- Cover for the small motor that stands on a delta robot's moving platform.
- Datum: the motor's axis on the platform's flat top, z up.
- Motor: 40 mm square with 5 mm corner bevels, top at z = 103.
- Its plug: 12 × 8 mm, centred at x = -10, y = -24, top at z = 88. A 7 mm cable rises from it and leaves upward. The plug must pass through the cover on its cable, and the cable must not chafe.
- Platform: three M3 threads on a 43 mm radius at 60°, 180° and 300°. Its edge is 49 mm from the axis there.
- Motion: up to 40 m/s² in any direction, so every gram counts.
- Dry, dusty hall; wiped by hand.
- 60 a year.

Sixty light covers a year don't repay a mould, so the can is printed in PA12 powder and dyed black. A 2 mm wall keeps it to roughly 55 g, which at 40 m/s² pulls on its three screws with only 2 to 3 N.

The plug's far corner lies 32.2 mm from the axis. The can is 72 mm across at the foot and narrows to 70 at the top, which leaves about 1 mm inside at the plug's height. At 107 mm high it clears the motor by 2 mm. Three feet, 3 mm thick, reach out to the screws and end 48 mm from the axis, inside the platform's edge.

The cable's hole is 15 mm, since the plug measures 14.4 across its corners. It sits almost over the plug, so it runs into the can's rounded top edge, where a grommet would find no flat. A 21 mm round boss fills out that edge, and it is hollowed from inside to leave a flat 2 mm wall for the grommet.

The model, in FreeCAD:

```python
"""Tool can."""

import math
import FreeCAD as App
import Part
from FreeCAD import Vector

CLEAR = {3: 3.4, 4: 4.5, 5: 5.5, 6: 6.6, 8: 9.0, 12: 13.5}


def ring(radius, count, start=0):
    angles = [math.radians(start + 360 * k / count) for k in range(count)]
    return [(radius * math.cos(a), radius * math.sin(a)) for a in angles]


ARM_ANGLES = (0, 120, 240)
CAN_BOLTS = ring(43, 3, 60)
CAN_D = 72
CAN_H = 107
CAN_WALL = 2
CAN_WAY = (-9, -22.5)
CAN_WAY_D = 15
CAN_BOSS, CAN_BOSS_ROOM = 21, 17.5  # flat seats for the grommet


def drum(bottom, top, height, radius):
    """A tapered drum on z = 0 with its top edge rounded."""
    cone = Part.makeCone(bottom, top, height)
    rim = [e for e in cone.Edges if abs(e.CenterOfMass.z - height) < 1e-4]
    return cone.makeFillet(radius, rim)


def rounded(width, height, radius, low, high, at=(0, 0)):
    """A block with its upright edges rounded."""
    box = Part.makeBox(width, height, high - low, Vector(at[0] - width / 2, at[1] - height / 2, low))
    upright = [e for e in box.Edges if e.BoundBox.ZLength > (high - low) / 2]
    return box.makeFillet(radius, upright)


def rod(d, low, high, place=(0, 0)):
    return Part.makeCylinder(d / 2, high - low, Vector(place[0], place[1], low))


r = CAN_D / 2
part = drum(r, r - 1, CAN_H, 7)
tab = rounded(18, 11, 4.5, 0, 3, (39, 0))
tabs = [tab.rotated(Vector(0, 0, 0), Vector(0, 0, 1), a + 60) for a in ARM_ANGLES]
boss = rod(CAN_BOSS, CAN_H - 10, CAN_H, CAN_WAY)
part = part.multiFuse(tabs + [boss]).removeSplitter()

part = part.cut(drum(r - CAN_WALL, r - 1 - CAN_WALL, CAN_H - CAN_WALL, 5))
for place in CAN_BOLTS:
    part = part.cut(rod(CLEAR[3], 0, 3, place))
part = part.cut(rod(CAN_BOSS_ROOM, CAN_H - 10, CAN_H - CAN_WALL, CAN_WAY))
part = part.cut(rod(CAN_WAY_D, CAN_H - 10, CAN_H, CAN_WAY))  # passes the motor's plug, and lets its heat out

result = part.removeSplitter()
Part.show(result)
```
